Needed: 4,800 a year, 24 to a brake. The part keeps the thin discs of a rotary table's brake at their distance where they are clamped.

- It lies on a disc's ear, 29 x 13 mm with round ends, which goes over two M6 studs 16 mm apart.
- It must hold the next ear 1.9 mm above this one. Four ears and four spacers are stacked on each pair of studs, and six such stacks stand round the table.
- The top one takes the two M6 nuts, 10 mm across flats.
- When released, the brake has only 0.15 mm of air at each friction face, so thickness errors in a stack matter, and so do differences between the six stacks.
- In an emergency hold a stack passes 1.6 kN sideways into its studs' seat.
- Room: the top one stands partly in a slot 30.5 x 14.5 mm with round ends. Dry, inside a sealed housing.

Thickness is the whole job, since 0.15 mm of air is all that keeps a free brake from dragging. Rolled sheet is not even enough for that. The blanks are laser cut from cold-rolled DC01 and then ground on both faces to 1.9 mm, one brake's 24 together, so that all six stacks come out alike.

One piece spans both studs. Separate washers would double the count to 9,600 a year and leave the ear unsupported between them. The outline follows the ear, 29 x 13 mm with round ends, so the clamped area is the same at every level and the top one clears its slot by 0.75 mm.

The holes are 6.2 mm, which drops over the studs with 0.1 mm all round. Plain low-carbon steel is enough: friction carries the sideways force with 1.6 / 0.12 = 13.3 kN of clamping, or 6.7 kN a nut, which presses the top one with about 210 MPa.

The model, in build123d:

```python
"""Rotor spacer. One lies on each ear; the top one takes the nuts."""

from build123d import *

DISC_T = 0.5
LINING_T = 0.55  # a facing ground to 0.5 within 0.02, on 0.05 of bonding film
FACE_GAP = 0.15  # air at each lining when the brake is free; facing, film, discs, spacers and seats stray by 0.1 together
DISC_PITCH = round(2 * (DISC_T + LINING_T + FACE_GAP), 2)
SPACER_T = DISC_PITCH - DISC_T
EAR_W = 13
EAR_SPAN = 16
EAR_HOLE_D = 6.2

with BuildPart() as spacer:
    with BuildSketch():
        SlotCenterToCenter(EAR_SPAN, EAR_W, rotation=90)
        with GridLocations(0, EAR_SPAN, 1, 2):
            Circle(EAR_HOLE_D / 2, mode=Mode.SUBTRACT)
    extrude(amount=SPACER_T)

result = spacer.part
```
